Please join a medical monitor to the upright of its trolley. It faces forward, stays upright and needs no adjustment.

Use the upright's axis at the level of the monitor's centre as datum. The upright is an aluminium profile, 118 mm wide and 84 deep. On the middle of each flank it has two M5 threads, 45 mm above and below the datum. The monitor has a flat back with VESA 100 threads: four M4, 10 deep, on a 100 mm square. It weighs 6.5 kg, and its centre of mass is about 20 mm ahead of its back. Keep its back within 15 mm of the upright. The cables enter below the 100 mm square, from 75 mm down.

Sills give 3 g jolts. The monitor is fitted by one person. Build rate: 120 a year.

A channel bent from one sheet does the whole job: its back takes the monitor and its two sides embrace the upright. With screws into the flanks, the fitter slides the assembled monitor on from the front and tightens four screws from the side.

With four closed side holes, nothing would carry the 6.5 kg while one person holds the monitor and starts the first screw. So each upper one is a 5.5 mm slot that comes in from the rear edge 6 mm below the screw and turns up to it. The monitor then hangs on two screws set beforehand with 3 mm under their heads. It leans forward until the heads of the lower VESA screws touch the upright; the fitter brings it upright with one hand and starts the lower two screws with the other. Their holes are closed, so the slots can't lift off again.

I laser cut it from 1.9 mm DC01 and bend it twice. The inside width is 119 mm. The upright's own 118 mm would leave no play for paint and bending, and the channel would jam or scrape instead of sliding on; the side screws draw the sides in. The back stands 8.1 mm clear of the upright, so the 4 mm heads of the VESA screws pass with 4 mm to spare.

At 3 g the monitor pulls with 191 N, 72 mm ahead of the side screws, so 14 N m. The two sides are 130 mm high and resist it on edge, at about 1.3 MPa ahead of the slots. At the slots it is more: each upper screw holds back 76 N and carries 96 N, which the 17.5 mm of sheet above it takes at about 14 MPa. The sheet is set by handling, not strength.

The sides are 66 mm deep and run 14 mm past their screws. The height of 130 mm leaves 15 mm above and below the VESA holes, and ends above the cables.

The part in build123d (millimetres):

```python
"""Monitor bracket. The origin is at the monitor's centre, on the face that takes its back; Y points to the rear and Z up.
The upright's axis, the brief's datum, lies at y = 52."""

import math
from dataclasses import dataclass
from build123d import *

PLUS_Y = (0, 1, 0)
PITCH = {2: 0.4, 2.5: 0.45, 3: 0.5, 4: 0.7, 5: 0.8, 6: 1, 8: 1.25, 10: 1.5, 12: 1.75, 16: 2}
CLEARANCE = {2: 2.4, 2.5: 2.9, 3: 3.4, 4: 4.5, 5: 5.5, 6: 6.6, 8: 9, 10: 11}
CAP_HEAD = {2: 3.8, 2.5: 4.5, 3: 5.5, 4: 7, 5: 8.5, 6: 10, 8: 13, 10: 16}  # ISO 4762
DRILL_POINT = 0.3  # 118 degrees, times the diameter


@dataclass(frozen=True)
class Bore:
    """A hole from its mouth. A tapped one has its thread's size as d and its thread's length as tap."""

    at: tuple
    along: tuple
    d: float
    depth: float
    tap: float = 0
    blind: bool = False
    counterbore: tuple = ()
    countersink: float = 0
    reamed: bool = False

    pitch = property(lambda bore: PITCH[bore.d])

    @property
    def drill(self):
        return round(self.d - PITCH[self.d] + 0.001, 2 if self.d < 3 else 1) if self.tap else self.d

    @property
    def first_drill(self):
        return round(self.d - 0.2, 1) if self.reamed else round(self.drill, 2)

    def cutter(self):
        r, end = self.d / 2, self.depth + (0 if self.blind else 0.01)
        steps = [(r, -0.01)]
        if self.counterbore:
            wide, deep = self.counterbore
            steps = [(wide / 2, -0.01), (wide / 2, deep), (r, deep)]
            if self.countersink:
                head = self.countersink / 2
                steps[1:] = [(wide / 2, deep - DRILL_POINT * (wide - 2 * head)), (head, deep), (r, deep + head - r)]
        elif self.countersink:
            steps = [(self.countersink / 2 + 0.01, -0.01), (r, self.countersink / 2 - r)]
        if self.blind and self.tap:
            steps += [(r, self.tap), (self.drill / 2, self.tap)]
            r = self.drill / 2
        tip = end + DRILL_POINT * self.drill * self.blind
        return facing(self.at, self.along) * spun([(0, -0.01), *steps, (r, end), (0, tip)])


def clear(at, along, size, depth, sunk=0):
    """A clearance hole, counterbored for a cap screw if sunk is given."""
    return Bore(at, along, CLEARANCE[size], depth, counterbore=(CAP_HEAD[size] + 0.5, sunk) if sunk else ())


def drill(bores):
    add([bore.cutter() for bore in bores], mode=Mode.SUBTRACT)


def facing(at, way):
    """A place whose z axis points that way."""
    return Plane(origin=at, z_dir=way).location


def corners_of(x, y, z=0, centre=(0, 0)):
    return [(centre[0] + i * x, centre[1] + j * y, z) for i in (-1, 1) for j in (-1, 1)]


def spun(profile):
    """The solid of a closed (r, z) profile about Z."""
    return Solid.revolve(Face(Wire.make_polygon([(r, 0, z) for r, z in profile])), 360, Axis.Z)


def outline(corners, inset=0, shrink=0):
    """An anticlockwise polygon of (x, y, radius) corners. Its sides move in by inset (one for all, or one for the
    side after each corner), and its radii follow by shrink."""
    count = len(corners)
    insets = inset if isinstance(inset, list) else [inset] * count
    points = [Vector(*c[:2]) for c in corners]
    ways = [(points[(k + 1) % count] - points[k]).normalized() for k in range(count)]
    turns = []
    for k, (p, corner) in enumerate(zip(points, corners)):
        a, b = ways[k - 1], ways[k]
        sine = a.cross(b).Z
        p = p + (b * insets[k - 1] - a * insets[k]) / sine
        half = abs(math.atan2(sine, a.dot(b))) / 2
        radius = max(corner[2] - math.copysign(1, sine) * shrink, 0.5) if corner[2] else 0
        leg, bulge = radius * math.tan(half), radius / math.cos(half) - radius
        turns.append((p - a * leg, p + (b - a).normalized() * bulge, p + b * leg))
    edges = []
    for arc, following, corner in zip(turns, turns[1:] + turns, corners):
        edges += [Edge.make_three_point_arc(*arc)] if corner[2] else []
        edges.append(Edge.make_line(arc[2], following[0]))
    return Wire(edges)


def prism(corners, z0, z1, inset=0):
    return Solid.extrude(Pos(0, 0, z0) * Face(outline(corners, inset, inset)), (0, 0, z1 - z0))


def both_sides(half):
    """An outline from its right half, listed from the bottom up."""
    return [*half, *[(-x, y, r) for x, y, r in half[::-1] if x]]


SLEEVE_SECTION = (118, 84, 16)
MONITOR_Z = 1386
MOUNT_SCREWS = [(side, MONITOR_Z + up) for side in (-1, 1) for up in (-45, 45)]


def channel_section(width, height, thickness):
    """A bent channel that stands on its back."""
    t, x = thickness, width / 2
    return both_sides([(x, 0, 2 * t), (x, height, 0), (x - t, height, 0), (x - t, t, t)])


VESA = corners_of(50, 50)  # VESA 100
MOUNT_T, MOUNT_Y = 1.9, -SLEEVE_SECTION[1] / 2 - 10
MOUNT_PLAY = 1  # over the upright's width, for paint and bending
MOUNT = (SLEEVE_SECTION[0] + MOUNT_PLAY + 2 * MOUNT_T, 130, 14 - MOUNT_Y)
MOUNT_DROP = 6  # the monitor sinks this far onto its upper side screws


def hook_slot(y, z, size):
    """Comes in from the rear edge under an upper side screw and turns up to it, in y and z. Its top rests on the
    thread, which brings the lower holes to their height."""
    r, low, rear = CLEARANCE[size] / 2, z - MOUNT_DROP, MOUNT[2] + 1
    return [
        (y - r, low - r, size / 2), (rear, low - r, 0), (rear, low + r, 0), (y + r, low + r, 0),
        (y + r, z + size / 2, size / 2), (y - r, z + size / 2, size / 2)
    ]

with BuildPart() as bracket:
    add(prism(channel_section(MOUNT[0], MOUNT[2], MOUNT_T), -MOUNT[1] / 2, MOUNT[1] / 2))
    drill(clear((x, 0, z), PLUS_Y, 4, MOUNT_T) for x, z, _ in VESA)
    lower = [(side, z) for side, z in MOUNT_SCREWS if z < MONITOR_Z]
    drill(clear((side * MOUNT[0] / 2, -MOUNT_Y, z - MONITOR_Z), (-side, 0, 0), 5, MOUNT_T) for side, z in lower)
    # One cut makes the slots of both sides
    slot = hook_slot(-MOUNT_Y, MOUNT_SCREWS[-1][1] - MONITOR_Z, 5)
    add(Plane.YZ * prism(slot, -MOUNT[0], MOUNT[0]), mode=Mode.SUBTRACT)

result = bracket.part
```
